Please lay out the control panel for a hospital vehicle. It covers a 246 × 110 mm opening in a sloping steel hood, and everything behind it must pass through that opening. Measured from the opening's centre, the hood has M4 nuts at x −130, 0 and 130, y ±62 mm. The flat round it is 510 × 190 mm.

The panel carries:
- a touch screen, body 166 × 106 × 32, raised face 138 × 90, M4 threads on 156 × 92;
- a key switch and a pendant socket, each for a 22.3 hole with a collar of up to 30;
- three M8 pilot lights, whose nuts are 11 mm across flats;
- a 9-pole service socket with M3 screws 25 apart.

Staff press it with gloved hands and wipe it with disinfectant. It is taken off now and then for service. One per vehicle, 60 a year.

The screen's body nearly fills the opening's 110 mm height, so it goes to one side, centred at x 34. It then ends 6 mm inside the opening's right edge. The other devices share the left.

Key switch, pendant socket and service socket stand in a column at x −98, at y −38, 10 and 41. The three lights stand at x −66, 22 mm apart, between that column and the screen.

The plate is 280 × 136 mm, which overlaps the opening by 17 mm at the ends and 13 mm above and below and covers the six nuts. Corners have R5.

It is 3 mm aluminium 5052, laser cut and painted black. That is light to hold while its wiring is unplugged, and thick enough for six turns of the service socket's M3 threads. The screen shows through a 140 × 92 mm window, 1 mm clear of its raised face all round, and is screwed on from the front. Disinfectant would run through that gap and behind the screen, so a closed-cell EPDM gasket 5 mm wide and 1 mm thick is stuck to the back of the plate, round the window. It ends 0.75 mm short of the screen's screw holes. The screen sits up to 1 mm deeper for it, and M4 × 10 screws still reach 6 mm into its threads. The pendant and service sockets would let disinfectant in too, so each has a rubber cap on a strap, which stays on while nothing is plugged in.

CAD program (FreeCAD, mm):

```python
"""Operator panel."""

import FreeCAD as App
import Part
from FreeCAD import Vector
from math import cos, radians, sin

LEFT, RIGHT = 1, -1
SIDES = (RIGHT, LEFT)
CLEAR = {3: 3.4, 4: 4.5, 5: 5.5, 6: 6.6, 8: 9, 10: 11, 12: 13.5, 16: 17.5}  # ISO 273, medium
BUTTON_HOLE = 22.3  # IEC 60947-5-1
PANEL_SIZE = (280, 136)
PANEL_T = 3
PANEL_SCREWS = (130, 124)
SCREEN_Y, SCREEN_WINDOW, SCREEN_SCREWS = 34, (140, 92), (156, 92)  # a gasket, 5 wide and 1 thick, is stuck round the window on the back
PANEL_KEY, PANEL_SOCKET, PANEL_PORT, PANEL_LEDS = (-98, -38), (-98, 10), (-98, 41), [(-66, v) for v in (-22, 0, 22)]
PORT_CUT, PORT_SCREWS = (19.5, 11), 25  # D-sub, 9 poles


def polar(r, angle):
    return r * cos(radians(angle)), r * sin(radians(angle))


def circle_of(pcd, count, first=0):
    return [polar(pcd / 2, first + 360 * k / count) for k in range(count)]


def corners(w, h):
    return [(i * w / 2, j * h / 2) for i in SIDES for j in SIDES]


def holes(d, points):
    return [Part.makeCylinder(d / 2, PANEL_T, Vector(x, y, 0)) for x, y in points]


def rounded_plate(w, h, r, at=(0, 0)):
    box = Part.makeBox(w, h, PANEL_T, Vector(at[0] - w / 2, at[1] - h / 2, 0))
    return box.makeFillet(r, [e for e in box.Edges if e.BoundBox.ZLength > PANEL_T / 2])


PANEL_HOLES = [(i * PANEL_SCREWS[0], j * PANEL_SCREWS[1] / 2) for i in (-1, 0, 1) for j in SIDES]


def on_unit(at, points):
    return [(at[0] + x, at[1] + y) for x, y in points]


SCREEN_HOLES = on_unit((SCREEN_Y, 0), corners(*SCREEN_SCREWS))
PORT_HOLES = on_unit(PANEL_PORT, circle_of(PORT_SCREWS, 2))

panel = rounded_plate(*PANEL_SIZE, 5)
cuts = [rounded_plate(*SCREEN_WINDOW, 2, at=(SCREEN_Y, 0))]
cuts += holes(CLEAR[4], PANEL_HOLES + SCREEN_HOLES)
cuts += holes(BUTTON_HOLE, [PANEL_KEY, PANEL_SOCKET])
cuts += holes(8.2, PANEL_LEDS)
cuts.append(rounded_plate(*PORT_CUT, 2, at=PANEL_PORT))
cuts += holes(3, PORT_HOLES)

result = panel.cut(cuts)
Part.show(result)
```
